Under a buoy's clear dome, the satellite antenna needs a conducting surface below it, centred on a mast with an M20 thread and a 50 mm shoulder that clamps this part against a plastic top. The same part carries a round circuit board, 150 mm across, under that top, on four M3 press-in standoffs with 4.2 mm shanks, at radius 46 mm and 45° from the axes. A beacon's base comes within 100 mm of the mast's centre, strong sun shines on everything here, and 100 are needed a year.

Any conductor would serve electrically; the standoffs and the sun decide the rest. Press-in standoffs need a ductile sheet that they can bite into, so this is a laser-cut disc of 5052 aluminium, 2 mm thick.

At 160 mm across it leaves 20 mm to the beacon's base. The central hole is 20.5 mm, so the M20 thread passes and the mast's 50 mm shoulder has a broad ring to clamp. Four 4.2 mm holes on radius 46 mm take the standoffs. They lie 21 mm outside the shoulder's edge, so the mast can be fitted after they are pressed in. Hanging the board from metal also spares the plastic top four loaded screws.

White powder coat keeps the disc cooler in the sun.

The model, in CadQuery:

```python
"""Ground plane."""

import cadquery as cq

PLANE_D = 160
PLANE_T = 2
PLANE_POST_R = 46
MAST_HOLE = 20.5
STANDOFF_D = 4.2

result = (
    cq.Workplane("XY")
    .circle(PLANE_D / 2)
    .circle(MAST_HOLE / 2)
    .extrude(PLANE_T)
    .faces(">Z")
    .workplane(origin=(0, 0, PLANE_T))
    .polarArray(PLANE_POST_R, 45, 360, 4)
    .hole(STANDOFF_D)
)
```
